Two 150 A breakers lie end to end in each lower row of a switchboard. Design the plate that covers a row and leaves only their faces in reach.

Measure from the cabinet's centre line and the row's middle. Rows repeat every 104.8 mm. The plate lies on one plane, formed by:

- the breakers' shoulders, from which faces 88 high rise 2 mm, between 91.5 and 185.5 to each side;
- a plastic barrier on the centre line, with pilot holes for 4.8 mm screws 35 above and below;
- plastic arches over the cables, with 6.4 mm holes 273 to each side, 35 above and below;
- a galvanised rail on the left, from 328 outward, with an M6 thread at 340.

Gutter covers start 326 to each side and leave 1.5 mm over the rail. The plate must be earthed there and come off from the front. Indoors; 4,000 a year.

The gutter cover leaves 1.5 mm over the rail, and that sets the sheet: 1.5 mm steel, laser-cut, bent and powder coated. Each window is 95 × 89 mm, 0.5 mm larger all round than the breaker's face, so the face locates itself and no finger gets in. The plate is 103.4 mm high, which leaves 1.4 mm between rows.

It is 646 mm wide and ends 3 mm short of the gutter covers. Both ends are folded back 14 mm, because they overhang the cable arches and would otherwise be easy to bend.

Only an ear on the left goes on under the gutter cover. It is 24 mm wide and left bare, so one M6 screw earths the plate to the rail.

Two 5.5 mm holes on the centre line take the barrier's screws, and four of 7.5 mm take push rivets into the arches. Four 4 mm holes stand beside the windows.

The model, in CadQuery:

```python
"""Small row plate."""

import cadquery as cq

COVER_T = 1.5
CLEAR_6 = 7
UNIT = 1.375 * 25.4  # mounting unit X
PLATE_W, PLATE_FOLD, PLATE_GAP, WINDOW_PLAY = 646, 14, 1.4, 0.5
LOCK_HOLE_X, LOCK_HOLE_OUT, LOCK_HOLE_D = 77, 6.5, 4  # small holes at both ends of each window
FILLER_W = 698
FILLER_SCREW = (340, 25)
EARTH_EAR_W = 24  # of the row plates
BLACK_RIVET = (273, 35)
RIVET_CLEAR = 7.5

UNITS = 3  # row height in mounting units
HANDLE_X = 128  # from the board's centre line
FACE = (-36.5, 57.5, 88)  # X from, X to, both from the handle's middle; height of what shows in the window
CENTRE_SCREW = (35, 4.8)  # Z from the row's middle, and thread, of the row plate's middle screws

BOTH = (-1, 1)


def mean(pair):
    return (pair[0] + pair[1]) / 2


def span(pair):
    return pair[1] - pair[0]


half, window = PLATE_W / 2, (HANDLE_X + FACE[0] - WINDOW_PLAY, HANDLE_X + FACE[1] + WINDOW_PLAY)
ear = (-FILLER_W / 2, 2 * COVER_T + 1 - half)
height = UNITS * UNIT - PLATE_GAP

inside = (
    cq.Workplane("XZ", origin=(0, COVER_T, 0))
    .rect(PLATE_W - 2 * COVER_T, height + 2)
    .extrude(-PLATE_FOLD)
    .edges("|Z and <Y")
    .fillet(COVER_T)
)
windows = (
    cq.Workplane("XZ", origin=(0, -1, 0))
    .pushPoints([(s * mean(window), 0) for s in BOTH])
    .rect(span(window), FACE[2] + 2 * WINDOW_PLAY)
    .extrude(-(COVER_T + 2))
    .edges("|Y")
    .fillet(1)
)

plate = (
    cq.Workplane("XZ")
    .rect(PLATE_W, height)
    .extrude(-PLATE_FOLD)
    .edges("|Z and <Y")
    .fillet(2 * COVER_T)
    .cut(inside)
    .pushPoints([(mean(ear), 0)])
    .rect(span(ear), EARTH_EAR_W + 2 * COVER_T)
    .cutBlind(-PLATE_FOLD)
    # a bare ear, screwed to the trim rail, earths it
    .pushPoints([(mean(ear), 0)])
    .rect(span(ear), EARTH_EAR_W)
    .extrude(-COVER_T)
    .pushPoints([(-FILLER_SCREW[0], 0)])
    .circle(CLEAR_6 / 2)
    .cutBlind(-COVER_T)
    .cut(windows)
    .pushPoints([(s * x, 0) for x in (LOCK_HOLE_X, window[1] + LOCK_HOLE_OUT) for s in BOTH])
    .circle(LOCK_HOLE_D / 2)
    .cutBlind(-COVER_T)
    .pushPoints([(0, s * CENTRE_SCREW[0]) for s in BOTH])
    .circle((CENTRE_SCREW[1] + 0.7) / 2)
    .cutBlind(-COVER_T)
    .pushPoints([(i * BLACK_RIVET[0], j * BLACK_RIVET[1]) for i in BOTH for j in BOTH])
    .circle(RIVET_CLEAR / 2)
    .cutBlind(-COVER_T)
)

result = plate
```
